Two toggle links in an air gripper are driven by this one sliding piece. Origin: on the piston axis, level with the link pins; x forward, y across, z up.

- Link pins: 2 mm, at y ±5.5. Links are 3.9 mm thick with 1.9 mm eye radius, and swing from straight outward to 68° rearward.
- Rod: shoulder at x −2.5, pilot 3.09 x 1 mm, then M3 to 4.8 mm.
- Plates at z ±5.05, each with a 4.97 mm rail on centre. Beside the rails there is room to y ±8 and z 6.95 above, but only y ±4.3 and z −6.55 below.
- After 11 mm of travel a bridge stands at x 4.2 from the pins.

The links press inward with up to 682 N each; the piston gives 90 N. Sideways play is magnified twelve times at the fingers. The plates' inner faces can keep the pins in. Greased; 1,000 a year.

The link forces are large but opposed, so they balance within the piece, across the 6.6 mm core between its forks, and barely load the rails. What the rails must do is keep the piece central. A 5 mm groove above and below gives 0.03 mm of play on the 4.97 mm rails.

The space differs above and below, and so does the shape. The top is 15.2 mm wide and reaches z 6.6. Underneath, only two ribs, 7.8 mm over their outsides, reach down to z −6.35 beside the lower rail.

Forks 4 mm high take the links and are open to the rear for their swing. Their floors leave 0.3 mm to the eyes. I mill the piece from 42CrMo4 because the thinner fork wall, 2.95 mm, sees about 341 / (2 × 2.95) = 58 MPa from its pin. A length of 5 mm leaves room before the bridge. A 3.1 mm pilot bore centres the rod ahead of the M3 thread.

CAD program (CadQuery, mm):

```python
"""Crosshead."""

import cadquery as cq

EDGE = 0.2  # edge break
LEAD = 0.3  # lead-in of seats and bores
NECK_THICKNESS = 10.1
RAIL_GROOVE = 5  # in the crosshead
SLOT = 4
PIN = 2  # DIN 5402-3 needle rollers, whose length is never over nominal
PIN_SEAT = PIN  # H7; the rollers are selected to a push fit, and the plates above and below keep them in over the whole stroke
CROSSHEAD_PIN_Y = 5.5
CROSSHEAD_LENGTH, CROSSHEAD_WIDTH, CROSSHEAD_CORNER = 5, 15.2, 1
CROSSHEAD_FRONT, CROSSHEAD_BACK, CROSSHEAD_WEB = 6.6, -6.35, NECK_THICKNESS - 0.2
RIB_SPAN = 7.8  # over the two ribs that straddle the lower plate's rail
FORK_ROOT = 3.3
ROD_THREAD = 3
PILOT = 3.1
PILOT_DEPTH = 1.2


def fork_mouth(x, side):
    """The lead-in of a link's slot that opens toward -x, from the fork's root outward."""
    return (
        cq.Workplane("XZ", origin=(0, side * FORK_ROOT, 0))
        .polyline([(x, -SLOT / 2 - LEAD), (x + LEAD, -SLOT / 2), (x + LEAD, SLOT / 2), (x, SLOT / 2 + LEAD)])
        .close()
        .extrude(-side * CROSSHEAD_WIDTH)
    )


thickness, web, half = CROSSHEAD_FRONT - CROSSHEAD_BACK, CROSSHEAD_WEB / 2, RAIL_GROOVE / 2

crosshead = (
    cq.Workplane("XY", origin=(0, 0, CROSSHEAD_BACK))
    .rect(CROSSHEAD_LENGTH, CROSSHEAD_WIDTH)
    .extrude(thickness)
    .edges("|Z")
    .chamfer(CROSSHEAD_CORNER)
)

forks = (
    cq.Workplane("YZ")
    .pushPoints([(s * (FORK_ROOT + CROSSHEAD_WIDTH / 2), 0) for s in (-1, 1)])
    .rect(CROSSHEAD_WIDTH, SLOT)
    .extrude(CROSSHEAD_LENGTH, both=True)
)
beside_ribs = (
    cq.Workplane("YZ")
    .pushPoints([(s * (RIB_SPAN + CROSSHEAD_WIDTH) / 2, -web - thickness / 2) for s in (-1, 1)])
    .rect(CROSSHEAD_WIDTH, thickness)
    .extrude(CROSSHEAD_LENGTH, both=True)
)
crosshead = crosshead.cut(forks).cut(beside_ribs)

for s, face in ((1, CROSSHEAD_FRONT), (-1, CROSSHEAD_BACK)):  # grooves for the rails, with their lead-ins
    flank = [(half, s * web), (half, face - s * LEAD), (half + LEAD, face)]
    groove = (
        cq.Workplane("YZ")
        .polyline(flank + [(-y, z) for y, z in reversed(flank)])
        .close()
        .extrude(CROSSHEAD_LENGTH, both=True)
    )
    crosshead = crosshead.cut(groove)

for s in (-1, 1):
    crosshead = crosshead.cut(fork_mouth(-CROSSHEAD_LENGTH / 2, s))

front = cq.Workplane("XY", origin=(0, 0, CROSSHEAD_FRONT))
rod_end = cq.Workplane("ZY", origin=(-CROSSHEAD_LENGTH / 2, 0, 0))
result = (
    crosshead.copyWorkplane(front)
    .pushPoints([(0, s * CROSSHEAD_PIN_Y) for s in (-1, 1)])
    .cskHole(PIN_SEAT, PIN_SEAT + 2 * LEAD, 90)
    .copyWorkplane(rod_end)
    .hole(ROD_THREAD)
    .copyWorkplane(rod_end)
    .cskHole(PILOT, PILOT + EDGE, 90, depth=PILOT_DEPTH)
)
```
